A hobby robot arm carries its claw by this bracket, which stays on the arm when the user removes the claw's two front screws. Take the front of the claw's 2 mm base plate, on the centre line at jaw-axis height, as datum. The M3 screws come through the plate 19.5 mm to either side and 20.5 mm up, and nobody can hold a nut behind them. The arm's disc horn meets the bracket 28 mm up, its axis vertical and 20 mm behind the datum, with four M3 threads on a 14 mm circle and a 5.5 mm screw head in the middle. The servo fills the space behind the plate up to 9.9 mm. Claw and load weigh 0.325 kg together, reach 71 mm below the datum and may be held level. It is used indoors, and 10,000 are made yearly.

Two faces at right angles suggest one bent sheet. I use 2 mm aluminium 5052-H32, which takes an inside radius of 2 mm; 6061-T6 would be likely to crack there. The blank is stamped flat, and both tabs are bent together.

Each tab is 11.5 mm wide and holds a self-clinching nut in a 4.2 mm hole. The hole's edge is only 1.4 mm from the start of the bend, so it is drilled after bending and stays round.

The narrowest section runs across both nut holes, 14.6 mm of metal. With all the mass at the tips and the claw level, 3.2 N × 92 mm / 9.7 mm³ = 30 MPa, far below yield.

The relief between the tabs passes the bend by 3.3 mm and stops 2.1 mm short of the nearest horn hole. Behind the screw circle the face ends in a round, with 3.4 mm of metal beyond the last hole. A 6.5 mm centre hole clears the horn's screw head.

CAD program (CadQuery, mm):

```python
"""Wrist bracket. Drawn where it lies behind the base's front face.

The origin is the brief's datum: x runs across, y up to the arm's horn, z forward out of the base's front.
"""

import math
import cadquery as cq

SHEET = 2
M3_HOLE = 3.2
EDGE_R = 1  # on the plain corners of a blank
CORNER_HOLES = [(side * 19.5, 20.5) for side in (-1, 1)]
WRIST_Y = 28  # outer face
BEND_R = 2
TAB_IN, TAB_OUT = 14, 25.5
TAB_END_Y, TAB_R = 15.5, 2
CLINCH_HOLE = 4.2  # an M3 self-clinching nut in each tab
RELIEF_DEPTH, RELIEF_R = 9.3, 2  # depths count from the base's front
SHOULDER_DEPTHS = (10, 17.5)  # the slope from the tabs to the round of the face
SHOULDER_R = 4
WRIST_DEPTH = 20  # of the screw circle's centre
WRIST_HALF, WRIST_RIM = 15, 32  # half the width there, and the depth of the round's crown
WRIST_HOLE = 6.5
HORN_CIRCLE = 14


def polar(radius, degrees, centre=(0, 0)):
    return centre[0] + radius * math.cos(math.radians(degrees)), centre[1] + radius * math.sin(math.radians(degrees))


HORN_HOLES = [polar(HORN_CIRCLE / 2, 90 * k) for k in range(4)]


def wrist_face():
    """The flat of the wrist face behind its bends; y is the depth behind the base's front."""
    plane = cq.Plane(origin=(0, WRIST_Y - SHEET, 0), xDir=(1, 0, 0), normal=(0, 1, 0))
    top = 2 * SHEET + BEND_R
    half = [(TAB_IN, RELIEF_DEPTH, RELIEF_R), (TAB_IN, top, 0), (TAB_OUT, top, 0), (TAB_OUT, SHOULDER_DEPTHS[0], SHOULDER_R),
            (WRIST_HALF, SHOULDER_DEPTHS[1], SHOULDER_R), (WRIST_HALF, WRIST_DEPTH, EDGE_R)]
    corners = half + [(-x, y, radius) for x, y, radius in reversed(half)]
    left, right = (-WRIST_HALF, WRIST_DEPTH), (WRIST_HALF, WRIST_DEPTH)

    shoulders = cq.Workplane(plane).polyline([corner[:2] for corner in corners]).close().extrude(SHEET)
    crown = cq.Workplane(plane).moveTo(*right).threePointArc((0, WRIST_RIM), left).close().extrude(SHEET)
    face = shoulders.union(crown)
    for x, depth, radius in corners:
        if radius:
            face = face.edges(cq.selectors.NearestToPointSelector((x, WRIST_Y - SHEET / 2, -depth))).fillet(radius)

    holes = (
        cq.Workplane(plane)
        .center(0, WRIST_DEPTH)
        .circle(WRIST_HOLE / 2)
        .pushPoints(HORN_HOLES)
        .circle(M3_HOLE / 2)
        .extrude(SHEET)
    )
    return face.cut(holes)


bend_y, bend_z = WRIST_Y - SHEET - BEND_R, -2 * SHEET - BEND_R
bend = (bend_y, bend_z)

# the two tabs, each with its bend
tabs = (
    cq.Workplane("YZ", origin=(TAB_IN, 0, 0))
    .moveTo(TAB_END_Y, -2 * SHEET)
    .lineTo(bend_y, -2 * SHEET)
    .threePointArc(polar(BEND_R, 45, bend), (bend_y + BEND_R, bend_z))
    .lineTo(WRIST_Y, bend_z)
    .threePointArc(polar(BEND_R + SHEET, 45, bend), (bend_y, -SHEET))
    .lineTo(TAB_END_Y, -SHEET)
    .close()
    .extrude(TAB_OUT - TAB_IN)
    .edges("|Z and <Y")
    .fillet(TAB_R)
    .mirror("YZ", union=True)
)
clinch_holes = (
    cq.Workplane("XY", origin=(0, 0, -2 * SHEET))
    .pushPoints(CORNER_HOLES)
    .circle(CLINCH_HOLE / 2)
    .extrude(SHEET)
)

result = wrist_face().union(tabs).cut(clinch_holes)
```
